Housing for the keypad, display and processor of a spin coater. It tilts beside the drum, where acetone and resist drip.

From the face's centre, x right, y up:

- Keypad: 108 × 153 mm, 2.08 mm thick, flush with the face. Its cable passes back at (5, −8) and needs 36 × 9 mm.
- Display at y = 38: frame 78.5 × 51 mm, standing 8.5 mm before its board; M2.5 screws on 88 × 65 mm.
- Processor board behind (8, −45): M3 spacers on 64 × 48 mm.
- Back cover: 114 × 158.4 × 3 mm, flush; four M3 × 12 countersunk screws on 104.4 × 140 mm.
- Pivot through the left side, 36 below the centre and 28 behind the face: an 18.9 mm shoulder; inside, a hexagon head 22 mm across flats. It lies 79.5 mm above the bench.
- Two 5 mm stop pins on radius 18, one above the pivot and one below on a line that leans 23° back from plumb, reach 7.25 mm into that side and must allow 46° of tilt, from upright to leaning back.
- At most 120.65 mm wide: the whole coater may take 381 mm, of which the drum has 254 and the gap beside it 6.35. 400 a year.

Solvent drips rule out ABS, and 400 a year hardly pays for a mould, so the case is milled from polypropylene. It measures 120.65 × 165.1 × 44.45 mm outside.

The pivot sets the side walls. At 12.3 mm they give the shoulder a long bearing, and the two arc slots for the stop pins, 8 mm deep, still leave 4.3 mm.

It also sets the depth. The bolt's head reaches 12.7 mm behind its axis, to 40.7 mm from the face. The back cover's inside is at 41.45 mm.

The front wall is 11 mm. Less the keypad's recess, 8.9 mm remains, so the display's 8.5 mm frame fits into its opening without pushing on the keypad. The threads for display and processor go right through this wall, where the keypad covers them.

The main pocket is 33 mm deep. Its corners have a 5.5 mm radius, so that a stout cutter can reach the bottom. The lowest corner clears the bench by about 30 mm at any tilt.

CAD program (build123d, mm):

```python
"""Controller case."""

from math import degrees
from build123d import *

BODY_R = 127
EDGE = 0.5
PIN_PLAY = 0.1
PURGE_THREAD = 14
GLAND_THREAD = 20
PCB_T = 1.6
CASE_W, CASE_H, CASE_T, CASE_CORNER, CASE_EDGE_R, CASE_GAP = 120.65, 165.1, 44.45, 3, 1.5, 6.35
TILT, TILT_MAX = 34, 46
PIVOT_Z = 79.5
PIVOT_DOWN = 36
PIVOT_DEEP = 28
BOSS_PLAY = 0.25
PIVOT_D = 19
PIVOT_THREAD = 16
WASHER_T = 1
TILT_PIN_R = 18
TILT_PIN_ANGLE = 90 - TILT_MAX / 2
TILT_PIN_D = 5
TILT_PIN_OUT = 7.5
POCKET_W, POCKET_H, POCKET_R, FRONT_WALL = 96, 152, 5.5, 11
BACK_W, BACK_H, BACK_T, BACK_HOLES = 114, 158.4, 3, (104.4, 140)
KEYPAD_W, KEYPAD_H, KEYPAD_R, SHIM_T, KEY_PCB_T = 108, 153, 2, 1, 0.8
OVERLAY_T = 0.28  # the thinnest stock film that the former takes
KEYPAD_T = OVERLAY_T + SHIM_T + KEY_PCB_T
SCREEN_Y = 38
LCD_HOLES = (88, 65)
LCD_BEZEL = (78.5, 51, 8.5)
KEYPAD_SEAT, BACK_SEAT = (KEYPAD_W + 0.6, KEYPAD_H + 0.6, KEYPAD_R + 0.3), (BACK_W + 0.4, BACK_H + 0.4, CASE_CORNER + 0.2)
LCD_CUT = (LCD_BEZEL[0] + 2, LCD_BEZEL[1] + 2, 3.2)
TAIL_SLOT_AT, TAIL_SLOT = (5, -8), (36, 9, 3.2)
CPU_AT = (8, -45)
CPU_HOLES = (64, 48)
CPU_SPACER_L = 8
G18 = 9.73
NPT38 = 16.7
UN58 = 15.88  # 5/8-20 UN
PITCH = {2.5: 0.45, 3: 0.5, 4: 0.7, 5: 0.8, 6: 1, G18: 0.907, NPT38: 1.411, PURGE_THREAD: 1, PIVOT_THREAD: 1.5,
         GLAND_THREAD: 1.5, UN58: 1.27}
WINDOW_SCREW = BACK_SCREW = (3, 12)
BOARD_SCREW = (3, 6)
LCD_SCREW = (2.5, 8)
DOWN = (Align.CENTER, Align.CENTER, Align.MAX)
FLIP = Rot(180, 0, 0)


def lift(z):
    return Pos(0, 0, z)


def on_wall(angle, z, r):
    """A place on the drum: z points outward, y up."""
    return Rot(0, 0, angle) * Pos(r, 0, z) * Plane.YZ.location


def on_corners(pitch, z=0):
    return [Pos(i * pitch[0] / 2, j * pitch[1] / 2, z) for i in (-1, 1) for j in (-1, 1)]


def within(frame, seats):
    """The seats as seen from a piece that stands at frame."""
    return [frame.inverse() * seat for seat in seats]


BOSS_AT = on_wall(0, PIVOT_Z, BODY_R + CASE_GAP - BOSS_PLAY)
SHOULDER_L = BOSS_PLAY + (CASE_W - POCKET_W) / 2 + WASHER_T
CASE_AT = lift(PIVOT_Z) * Rot(90 - TILT, 0, 0) * Pos(BODY_R + CASE_GAP + CASE_W / 2, PIVOT_DOWN, PIVOT_DEEP)
BACK_AT = CASE_AT * lift(-CASE_T)
LCD_AT = CASE_AT * Pos(0, SCREEN_Y, -FRONT_WALL)
CPU_PLACE = CASE_AT * Pos(*CPU_AT, -FRONT_WALL - CPU_SPACER_L) * Rot(0, 180, 0)
LCD_SEATS = [LCD_AT * seat * FLIP for seat in on_corners(LCD_HOLES, -PCB_T)]
CPU_SPACERS = [CPU_PLACE * seat for seat in on_corners(CPU_HOLES, -CPU_SPACER_L)]
BACK_SEATS = [BACK_AT * seat * FLIP for seat in on_corners(BACK_HOLES)]


def pad(seats, width, height, radius, amount, mode=Mode.ADD):
    """Rounded rectangles, extruded along each seat's z."""
    with BuildSketch(*[Plane(seat) for seat in seats]) as sketch:
        RectangleRounded(width, height, radius)
    extrude(sketch.sketch, amount, mode=mode)


def pocket(seats, width, height, radius, depth):
    pad(seats, width, height, radius, -depth, Mode.SUBTRACT)


def holes(seats, d, depth):
    with Locations(*seats):
        Cylinder(d / 2, depth, align=DOWN, mode=Mode.SUBTRACT)


def tapped(seats, d, length):
    """Blind threads for screws of that length: the tap goes 1.5 pitches further, its drill 3."""
    holes(seats, d, length + 1.5 * PITCH[d])
    holes(seats, round((d - PITCH[d]) * 20) / 20, length + 3 * PITCH[d])


side = CASE_AT.inverse() * BOSS_AT * lift(BOSS_PLAY)
play = degrees(2 * PIN_PLAY / TILT_PIN_R)
with BuildPart() as case:
    pad([Location()], CASE_W, CASE_H, CASE_CORNER, -CASE_T)
    fillet(case.edges().group_by(Axis.Z)[-1], CASE_EDGE_R)
    chamfer(case.edges().group_by(Axis.Z)[0], EDGE)
    pocket([Location()], *KEYPAD_SEAT, KEYPAD_T)
    pocket([lift(-CASE_T) * FLIP], *BACK_SEAT, BACK_T)
    pocket([lift(-CASE_T) * FLIP], POCKET_W, POCKET_H, POCKET_R, CASE_T - FRONT_WALL)
    pocket([Pos(0, SCREEN_Y)], *LCD_CUT, FRONT_WALL)
    pocket([Pos(*TAIL_SLOT_AT)], *TAIL_SLOT, FRONT_WALL)
    holes([side * FLIP], PIVOT_D, SHOULDER_L)
    with BuildSketch(Plane(side)):  # the slots' ends stop the tilt
        for angle in (TILT_PIN_ANGLE, TILT_PIN_ANGLE + 180):
            with BuildLine(mode=Mode.PRIVATE):
                arc = CenterArc((0, 0), TILT_PIN_R, angle - TILT + play, TILT_MAX - 2 * play)
            SlotArc(arc, TILT_PIN_D + 4 * PIN_PLAY)
    extrude(amount=TILT_PIN_OUT + EDGE, mode=Mode.SUBTRACT)
    # Tapped through from the front, where the keypad covers them
    holes(within(CASE_AT, LCD_SEATS), LCD_SCREW[0], PCB_T + FRONT_WALL)
    holes(within(CASE_AT, CPU_SPACERS), BOARD_SCREW[0], FRONT_WALL)
    tapped(within(CASE_AT, BACK_SEATS), *BACK_SCREW)

result = case.part
```
